Inside each drone wing, a shelf carries the aileron servo, whose rod can pull with 43 N. This rib holds the shelf's inboard end and ties the two skins together. Its datum is the rear face of the spar's web, on the chord plane. A second web closes the wing 77.9 mm further aft. Between them the skins' inner faces run from 16 mm above and 3.4 mm below the plane at the front to about 7 mm above and 0.4 mm below at the rear. Spar caps 1 mm thick lie against both skins and reach 4 mm behind the datum. The shelf is 3 mm thick with its underside 4.4 mm above the plane, and its tabs span 8.4 to 13.4 mm and 48.4 to 58.4 mm aft. The servo's three 1.1 mm wires must pass through. Each aircraft takes two, so 400 a year.

Shelf, webs and this rib meet at nearly right angles, which suits flat pieces of laser-cut birch plywood. The shelf's tabs locate that joint before the glue sets, and 3 mm matches the shelf.

The outline follows the skins with a glue gap of about 0.2 mm and is 77.7 mm long between the two webs. Notches at the front corners clear the spar caps, so the caps run through uncut.

Two slots take the shelf's tabs with 0.1 mm all round. The rear one is the tight place, since the wing is thinning there: about 3 mm of wood remains above it and 5 mm below. That closed slot holds the tab both ways when the rod pushes and pulls.

The wires go through a 6 mm hole midway between the slots, 32 mm behind the spar, where it weakens neither of them.

The part in build123d (millimetres):

```python
"""Inner servo rib. x points forward from the leading edge of the wing's root, y up from the chord plane; the rear face of the spar's web, the datum, is at x = -68.6."""

import math
from collections import namedtuple
from build123d import *

BOND = 0.1  # glue gap of flat joints
RIM = 0.08  # half the bond line between two shells
FIT = 0.18  # glue gap between a shell and what is bonded into it
SEAM = 0.6
PLY = 3
PLY_MID = 2
PLY_THIN = 1.5
Panel = namedtuple("Panel", "span root tip sweep thick camber edge wall hinge")
WING = Panel(880, 186, 113, 43, 0.13, 0.04, 0.7, 1.0, 0.83)
TAPE_T = 0.2
SPAR_F, CAP_W, CAP_T = 0.33, 10, 1
SERVO_RIBS, RIB_WIRE, SHELF_TABS = (288, 346), (-101, 4), ((-77, -82), (-117, -127))
WING_SERVO_AT = (-90, 326, 3.8)
LUG_PAD = 1.2


def solve(error, low, high):
    """Where error changes its sign between low and high."""
    sign = error(low) > 0
    for _ in range(40):
        middle = (low + high) / 2
        low, high = (middle, high) if (error(middle) > 0) == sign else (low, middle)
    return low


def steps(a, b, count):
    return [a + (b - a) * k / count for k in range(count + 1)]


def curve(points):
    return Edge.make_spline([Vector(p) for p in points], parameters=list(range(len(points))))


def outline(*runs):
    """A closed wire: a list of points is a smooth curve, one point a corner, and straight lines join them."""
    runs = [[Vector(p) for p in run] if isinstance(run, list) else [Vector(run)] for run in runs]
    edges = []
    for run, following in zip(runs, runs[1:] + runs[:1]):
        if len(run) > 1:
            edges.append(curve(run))
        if (run[-1] - following[0]).length > 1e-6:
            edges.append(Edge.make_line(run[-1], following[0]))
    return Wire(edges)


def chord(panel, s):
    return panel.root + (panel.tip - panel.root) * s / panel.span


def skin_point(panel, s, f, side, inset=0):
    """x, z at the fraction f of the chord, s from the root, on the upper (1) or lower (-1) skin; NACA four-digit sections."""
    def raw(f):
        half = 5 * panel.thick * (0.2969 * math.sqrt(f) - 0.126 * f - 0.3516 * f ** 2 + 0.2843 * f ** 3 - 0.1036 * f ** 4)
        mean = panel.camber * ((0.8 * f - f * f) / 0.16 if f < 0.4 else (0.2 + 0.8 * f - f * f) / 0.36)
        return Vector(-panel.sweep * s / panel.span - f * chord(panel, s), chord(panel, s) * (mean + side * half) + side * panel.edge * f)
    along = (raw(f + 1e-6) - raw(max(f - 1e-6, 0))).normalized()
    p = raw(f) - Vector(along.Y, -along.X) * side * inset
    return p.X, p.Y


def skin_z(panel, s, x, side, inset=0):
    return skin_point(panel, s, solve(lambda f: skin_point(panel, s, f, side, inset)[0] - x, 0.004, 1.01), side, inset)[1]


def skin_line(panel, s, side, inset=0, above=RIM, start=None, end=None):
    """Points along a skin from nose to tail, as far as it stays so far off the chord plane."""
    height = lambda f: side * skin_point(panel, s, f, side, inset)[1] - above
    start = start or solve(height, 0, 0.2)
    end = end or (1 if height(1) > 0 else solve(height, 0.4, 1))
    a, b = math.sqrt(start), math.sqrt(end)
    return [skin_point(panel, s, (a + (b - a) * t ** 1.25) ** 2, side, inset) for t in steps(0, 1, 18)]


def hinge_point(panel, s, hand=1):
    x, z = skin_point(panel, s, panel.hinge, 1, -TAPE_T / 2)
    return Vector(x, hand * s, z)


def rib_face(panel, s, start=None, end=None, thick=PLY):
    """The room between the skins, for a rib that is so thick and lies outboard of s."""
    inset = panel.wall + FIT + thick * panel.sweep / panel.span * 0.1
    upper, lower = (skin_line(panel, s + thick / 2, side, inset, 0.3, start, end) for side in (1, -1))
    return Face(outline(upper, lower[::-1]))


def round_face(x, y, d):
    return Face(Wire.make_circle(d / 2, Plane((x, y, 0), x_dir=(3, 4, 0))))


def flat(face, thick, *holes):
    with BuildPart() as plate:
        with BuildSketch():
            add(face)
            for hole in holes:
                add(hole, mode=Mode.SUBTRACT)
        extrude(amount=thick / 2, both=True)
    return plate.part


def patch(x, y, more=0):
    """A rectangle between two x and two y, so much larger all round."""
    (x0, x1), (y0, y1) = (min(x) - more, max(x) + more), (min(y) - more, max(y) + more)
    return Face(outline((x0, y0), (x1, y0), (x1, y1), (x0, y1)))


CAP_INSET = {1: WING.wall + FIT + BOND, -1: WING.wall + FIT}  # the upper skin arches over its cap


def spar_x(s):
    return skin_point(WING, s, SPAR_F, 1)[0]


def cap_notches(s):
    x, deep = spar_x(s + PLY / 2), CAP_INSET[1] + CAP_T + 0.45
    return [patch((x - CAP_W / 2 - 0.3, x + CAP_W / 2 + 0.3), (skin_z(WING, s, x, side, deep), side * 30)) for side in (1, -1)]


def ahead_of_web(panel, s):
    """All that lies behind the front face of the web that closes a panel at its hinge."""
    return patch((hinge_point(panel, s).X + SEAM + PLY_THIN + BOND, -300), (-30, 30))


WING_SHELF_Z = WING_SERVO_AT[2] + LUG_PAD / 2  # underside


def servo_rib(s, *holes):
    slots = [patch(x, (WING_SHELF_Z, WING_SHELF_Z + PLY), BOND) for x in SHELF_TABS]
    return flat(rib_face(WING, s, 0.2, 0.9), PLY, patch((spar_x(s + PLY) - PLY_MID / 2 - BOND, 0), (-30, 30)), ahead_of_web(WING, s), *cap_notches(s), *slots, *holes)


result = servo_rib(SERVO_RIBS[0], round_face(*RIB_WIRE, 6))
```
